Hanging from a lathe's saddle, this part carries the hand traverse and the half nuts, which grip the leadscrew and pass on 450 N of feed; positions are millimetres right and up from the leadscrew's axis at the nuts' middle. The saddle's underside is at 58 up, with M8 screws at 136 left and 36 right, 27 in front of the axis. The nuts slide upright on its back, 12 in front of the axis, in a 60° dovetail 28 wide at the root and 10 deep with a 4 mm gib, worked through 5 mm pins by a 38 mm cam on a 12 mm shaft at (0, 0); a 12 mm handwheel shaft at (−119, 9.5) has a pinion 24 across, which drives a gear 61 across and 10 wide on a shaft at (−81.8, 24.1) in an 18 mm bush, held by three M4 screws on a 27 mm circle. On the back, a bracket for that shaft takes M6 screws at (−122.8, 36.1) and (−40.8, 36.1) and 6 mm dowels at (−133.8, 32.1) and (−40.8, 21.1), and a sheet cover over the gears takes M4 screws at 138, 90 and 42 left, 18 down. On the front, the cam's lever has a plate on 2 mm pins at (18, ±23.5) and a sprung 5 mm ball that drops into dimples 13.5 from the cam's axis, 40° apart; the handwheel shaft gets its oil through a 6 mm press-in oiler; 1,500 a year.

The part is a thick wall with rooms in its back, which suits a grey-iron sand casting machined where things run. Iron also makes a fair bearing for slow, oiled shafts.

The body is 196 mm wide, 85 mm high and 28 mm thick. The gear room is 66 mm wide, which leaves over 2 mm round the large gear, and 13 mm deep for its 10 mm face. That leaves a 15 mm front wall for the bush. The cam sits deeper, in a 39 mm pocket behind a 12 mm wall, so that it lies in front of the half nuts' dovetail.

The handwheel shaft takes the operator's side pull, so a boss 30 mm across and 22 mm high lengthens its bore to 37 mm. Three M5 threads from the right-hand end press on the gib and take up wear. Two 5.5 mm holes through the cam wall let the nuts' pins be fitted and pulled from the front.

The part in build123d (millimetres):

```python
"""Apron. x points right, y to the rear and z up; the leadscrew's axis at the nuts' middle lies at x = 60, y = -78, z = -68."""

from math import atan2, degrees, dist, radians, sqrt, tan
from build123d import *

RIGHT = (1, 0, 0)
REAR = (0, 1, 0)
FRONT = (0, -1, 0)
UP = (0, 0, 1)
DOWN = (0, 0, -1)


def at(x=0, y=0, z=0, way=UP, turn=0):
    """A place whose own z points the given way."""
    return Location(Plane((x, y, z), x_dir=REAR if way[0] else RIGHT, z_dir=way)) * Rot(Z=turn)


def bearing_to(a, b):
    return degrees(atan2(b[1] - a[1], b[0] - a[0]))


def ring_of(n, circle, z=0, start=0):
    return [Rot(Z=start + 360 * k / n) * Pos(circle / 2, 0, z) for k in range(n)]


def sunk(places, depth):
    return [place * Pos(Z=-depth) for place in places]


def within(frame, places):
    return [frame * place for place in places]


PLAY = 0.05
THIN_SHEET = 1
EDGE = 0.4
DOWEL = (6, 20)
RIVET_D = 2
OILER = 6
DIMPLE = 3
DOVETAIL, GIB = tan(radians(30)), 4  # 60 degree dovetails
WAY_Z = 180
SCREW_Z = 112
WAY_LIP = 10
RACK_PITCH_Z = 145.25
MODULE = 1.25
SADDLE_Y = (-118, 88)
SADDLE_FOOT = -WAY_LIP - PLAY
APRON_X, APRON_REAR, APRON_BOTTOM = (-88, 108), -90, -95
APRON_SCREWS = [at(x, -105, 11) for x in (-76, 96)]
PINION_SHIFT, WHEEL_AT = 0.3, (-59, -58.5)
PINION_Z = RACK_PITCH_Z - WAY_Z - MODULE * (14 / 2 + PINION_SHIFT)
PINION_AT = (WHEEL_AT[0] + sqrt((MODULE * (17 + 47) / 2) ** 2 - (PINION_Z - WHEEL_AT[1]) ** 2), PINION_Z)
PINION_SEAT, WHEEL_SEAT = (at(x, SADDLE_Y[0], z, FRONT) for x, z in (PINION_AT, WHEEL_AT))
APRON_WALL = 15
APRON_BOSS = 22
BUSH_SCREWS = ring_of(3, 27, 2, 30)
CAM_X, CAM_R, CAM_SWING, CAM_LEVER, CAM_DETENT = 60, 11, 40, 15, 13.5
CAM_SEAT = at(CAM_X, SADDLE_Y[0], SCREW_Z - WAY_Z, FRONT)
CAM_ACCESS = within(CAM_SEAT, ring_of(2, 2 * CAM_R, start=90))  # the cam pins are driven in and pulled out through these
CAM_DIMPLES = [CAM_SEAT * Rot(Z=CAM_LEVER - a) * Pos(-CAM_DETENT) for a in (0, CAM_SWING)]
GEAR_ROOM, WHEEL_ROOM, CAM_ROOM, CAM_WALL = 66, 30, 39, 12
APRON_COVER_SCREWS = [at(x, APRON_REAR + THIN_SHEET, -86, REAR) for x in (-78, -30, 18)]
PINION_FOOT_Z = [SADDLE_Y[0] - APRON_REAR - THIN_SHEET - t for t in (8, 0)]
PINION_FOOT_SCREWS, PINION_DOWELS = ([at(x, y, PINION_FOOT_Z[0], DOWN) for x, y in spots] for spots in (((-41, 12), (41, 12)), ((-52, 8), (41, -3))))
APRON_OILER = WHEEL_SEAT * at(0, 15, APRON_BOSS / 2 + 2, REAR)
LEVER_PLATE_T = 0.5
PLATE_RIVETS = [at(18, y, LEVER_PLATE_T) for y in (-23.5, 23.5)]
NUT_ROOT = 14
NUT_GUIDE = 10
NUT_GIB_SPOTS = (-19, 0, 19)
NUT_GIB = at(CAM_X + NUT_ROOT + PLAY, APRON_REAR, SCREW_Z - WAY_Z, FRONT)
CUT = Mode.SUBTRACT
BELOW, ABOVE = (Align.CENTER, Align.CENTER, Align.MAX), (Align.CENTER, Align.CENTER, Align.MIN)


def outline(*points):
    """A closed outline; a third number rounds that corner."""
    with BuildSketch() as sketch:
        Polygon(*(p[:2] for p in points), align=None)
        for u, v, r in (p for p in points if len(p) == 3):
            fillet(sketch.vertices().sort_by_distance((u, v, 0))[0], r)
    return sketch.sketch


def slot(a, b, width):
    with BuildSketch() as sketch:
        with Locations(((a[0] + b[0]) / 2, (a[1] + b[1]) / 2)):
            SlotCenterToCenter(dist(a, b), width, rotation=bearing_to(a, b))
    return sketch.sketch


def along_y(sketch, y0, y1, mode=Mode.ADD):
    """Extrudes a sketch drawn in x, z."""
    extrude(Plane.XZ.offset(-y0) * sketch, y1 - y0, dir=REAR, mode=mode)


def along_z(sketch, z0, z1, mode=Mode.ADD):
    extrude(Plane.XY.offset(z0) * sketch, z1 - z0, dir=UP, mode=mode)


def bosses(places, d, height, mode=Mode.ADD):
    with Locations(*places):
        Cylinder(d / 2, height, align=ABOVE, mode=mode)


def holes(places, d, depth):
    with Locations(*places):
        Cylinder(d / 2, depth, align=BELOW, mode=CUT)


def lead_ins(places, d, edge=EDGE, slope=1):
    with Locations(*places):
        Cone(d / 2, d / 2 + edge, slope * edge, align=BELOW, mode=CUT)


def opened_up(places, d, depth, hole):
    """A wider length of a hole, which ends in the drill's cone."""
    holes(places, d, depth)
    lead_ins(sunk(places, depth), hole, (d - hole) / 2, 0.6)


def oiler_seats(places, passage, depth, grip=0):
    opened_up(places, OILER - grip, OILER + 1, passage)
    holes(places, passage, depth)


def dovetail(root, height, left=0, right=0, middle=0, z=0):
    """A dovetail's section from half its width at the root; left and right widen it for a gib."""
    top = root + height * DOVETAIL
    return outline((middle - root - left, z), (middle + root + right, z), (middle + top + right, z + height), (middle - top - left, z + height))


def gib_spots(gib, height, spots, out=0):
    """Where the gib screws bear in the middle of a gib, or so far out from there."""
    return [gib * at(GIB / 2 + height / 2 * DOVETAIL + out, y, height / 2, RIGHT) for y in spots]


front = SADDLE_Y[0]
with BuildPart() as p:
    along_z(outline((APRON_X[0], front, 2), (APRON_X[1], front, 2), (APRON_X[1], APRON_REAR), (APRON_X[0], APRON_REAR)), APRON_BOTTOM, SADDLE_FOOT)
    bosses([WHEEL_SEAT], 30, APRON_BOSS)
    # Pockets for the reduction gears and the cam, and the half nuts' dovetail
    along_y(slot(PINION_AT, (PINION_AT[0], 0), GEAR_ROOM), front + APRON_WALL, APRON_REAR, CUT)
    holes(sunk([WHEEL_SEAT], APRON_WALL), WHEEL_ROOM, 20)
    holes(sunk([CAM_SEAT], CAM_WALL), CAM_ROOM, 20)
    extrude(at(CAM_X, APRON_REAR, SADDLE_FOOT, DOWN) * dovetail(NUT_ROOT, NUT_GUIDE, right=GIB + PLAY), 90, dir=DOWN, mode=CUT)
    holes(sunk([WHEEL_SEAT, CAM_SEAT], -APRON_BOSS), 12, 40)
    holes(CAM_ACCESS, 5.5, CAM_WALL)
    holes(within(CAM_SEAT, PLATE_RIVETS), RIVET_D, 7)
    holes([PINION_SEAT], 18, APRON_WALL)
    holes(within(PINION_SEAT, BUSH_SCREWS), 4, 17)
    holes(CAM_DIMPLES, DIMPLE, 1.5)
    holes(gib_spots(NUT_GIB, NUT_GUIDE, NUT_GIB_SPOTS, 35), 5, 35)
    holes(APRON_SCREWS, 8, 40)
    holes(APRON_COVER_SCREWS, 4, 9)
    holes(within(PINION_SEAT, PINION_FOOT_SCREWS), 6, 24)
    holes(within(PINION_SEAT, PINION_DOWELS), DOWEL[0], DOWEL[1] + 2)
    oiler_seats([APRON_OILER], 2.5, 10)

result = p.part
```
